This is the clockwise rotor, seen from above, of an 18 g quadcopter with four: each must lift 4.5 g in hover and at least 6.3 g at full throttle on a sagging battery, from a motor that gives 0.3 mN m at up to 38,000 rpm. The motor's 0.8 mm shaft stands 5 mm out of the can, whose top is our datum; a fixed collar with a 4.2 mm hole surrounds the shaft up to 1.5 mm, a guard hoop of 19.9 mm inner radius reaches up to 5.3 mm, and the next rotor's axis is 38 mm away. Children replace it by hand, so it must be told from the anticlockwise type, which has two raised marks; 200,000 a year.

Lift from little torque asks for a large, thin rotor. At 35 mm across it leaves 3 mm to an equal neighbour and 2.4 mm to the hoop. The blades turn 6.4 mm above the can, clear of the hoop's top.

It is injection moulded in PA6, which is tough enough to survive knocks, on a parting that twists with the blades. They are plates with 6 % camber, 0.5 mm thick over most of their length and up to 4.2 mm wide. Pitch falls from 28° to 12°, because the tip moves faster than the root. At 38,000 rpm a blade of about 28 mg pulls with some 4 N, or 3 MPa at its root.

The slim hub passes through the collar. Its square bore, 0.74 mm across flats, grips the 0.8 mm shaft over about 4 mm, while the corners take the displaced nylon. A vent in the dome lets trapped air out. One raised bar marks the clockwise hand.

CAD program (build123d, mm):

```python
"""Rotor A, which turns clockwise seen from above. It is drawn with its blade plane on z = 0, so the top of the motor's can is at z = -6.4; MOTOR_Z, MOTOR_TOP and BLADE_Z are heights above the floor on which the quadcopter stands."""

import math
from build123d import *

MOTOR_L = 14
MOTOR_Z = 3.7
MOTOR_TOP = MOTOR_Z + MOTOR_L
SHAFT_D, SHAFT_OUT = 0.8, 5
ROTOR_D, BLADE_Z = 35, 24.1
HUB_D, HUB_DROP, BARREL_D, BARREL_H, DOME_D, DOME_TOP, VENT_D = 3.1, 5.9, 3.6, 1.7, 3.2, 2.4, 0.6
HUB_FLATS, HUB_CORNER, HUB_SEAT = 0.74, 0.15, MOTOR_TOP + SHAFT_OUT - BLADE_Z
BLADE = ((1.1, 2.5, 0.7, 28), (3, 3, 0.6, 26), (5.5, 3.7, 0.5, 23), (8, 4.1, 0.5, 20), (10.5, 4.2, 0.5, 17), (13, 4, 0.5, 15),
         (15, 3.3, 0.5, 14), (16.3, 2.4, 0.5, 13), (17.1, 1.4, 0.42, 12), (ROTOR_D / 2, 0.5, 0.25, 12))
CAMBER, BLADE_EDGE, BLADE_NOSE, BLADE_TAIL = 0.06, 0.2, 0.12, 0.4
MARK_AT, MARK_PITCH, MARK = 4.2, 1, (0.4, 2, 0.08)


def turned(points, span=360, round_off=()):
    """A profile of (radius, height) turned about z, over a span centred on +x; round_off: (corner number, radius)."""
    with BuildPart() as part:
        with BuildSketch(Plane.XZ.rotated((0, 0, -span / 2))) as profile:
            Polygon(*points, align=None)
            for corner, radius in round_off:
                fillet(profile.vertices().sort_by_distance((*points[corner], 0))[0], radius)
        revolve(axis=Axis.Z, revolution_arc=span)
    return part.part


def mean_line(chord, u, hand):
    """A blade's camber line, from the leading edge (u = 0) to the trailing edge (u = 1)."""
    return Vector(hand * chord * (0.5 - u), 4 * CAMBER * chord * u * (1 - u))


def blade_plane(r, pitch, hand):
    return Plane.YZ.offset(r).rotated((hand * pitch, 0, 0))


def hub_bore():
    """Four flats grip the motor's shaft, and the corners take what it pushes aside; the shaft's end stops on the floor."""
    with BuildPart() as bore:
        with BuildSketch(Plane.XY.offset(-HUB_DROP)):
            RectangleRounded(HUB_FLATS, HUB_FLATS, HUB_CORNER)
        extrude(amount=HUB_DROP + HUB_SEAT)
        add(turned([(0, -HUB_DROP), (SHAFT_D / 2 + 0.3, -HUB_DROP), (SHAFT_D / 2 - 0.1, -HUB_DROP + 0.5), (0, -HUB_DROP + 0.5)]))
    return bore.part


def hub_vent():
    return turned([(0, HUB_SEAT), (VENT_D / 2 - 0.1, HUB_SEAT), (VENT_D / 2, DOME_TOP), (0, DOME_TOP)])


hand = -1

with BuildPart() as blade:
    for r, chord, thick, pitch in BLADE:
        shares = (0.02, 0.06, 0.12, 0.2, 0.35, 0.5, 0.65, 0.8, 0.92, 1)
        half = lambda u: Vector(0, thick / 2 * math.sqrt(1 - max(1 - u / BLADE_NOSE, 0) ** 2) - (thick - BLADE_EDGE) / 2 * max(1 - (1 - u) / BLADE_TAIL, 0) ** 2)
        outline = [*(mean_line(chord, u, hand) + half(u) for u in reversed(shares)), mean_line(chord, 0, hand), *(mean_line(chord, u, hand) - half(u) for u in shares)]
        with BuildSketch(blade_plane(r, pitch, hand)):
            with BuildLine():
                Spline(*outline)
                Line(outline[-1], outline[0])
            make_face()
    loft()
with BuildPart() as marks:
    with Locations(*[(MARK_AT + k * MARK_PITCH, 0) for k in range(2 if hand > 0 else 1)]):
        Box(*MARK[:2], BARREL_D)
    add(Pos(0, 0, MARK[2]) * blade.part, mode=Mode.INTERSECT)
with BuildPart() as rotor:
    with BuildSketch(Plane.YZ):
        with BuildLine():
            Polyline((0, DOME_TOP), (0, -HUB_DROP), (HUB_D / 2 - 0.06, -HUB_DROP), (HUB_D / 2 + 0.03, -BARREL_H / 2 - 0.5), (BARREL_D / 2 - 0.02, -BARREL_H / 2), (BARREL_D / 2, 0),
                     (BARREL_D / 2 - 0.02, BARREL_H / 2), (DOME_D / 2, BARREL_H / 2 + 0.2))
            RadiusArc((DOME_D / 2, BARREL_H / 2 + 0.2), (VENT_D / 2 + 0.1, DOME_TOP), -DOME_D / 2)
            Line((VENT_D / 2 + 0.1, DOME_TOP), (0, DOME_TOP))
        make_face()
    revolve(axis=Axis.Z)
    with PolarLocations(0, 2):
        add(blade.part)
    add(marks.part)
    add([hub_bore(), hub_vent()], mode=Mode.SUBTRACT)

result = rotor.part
```
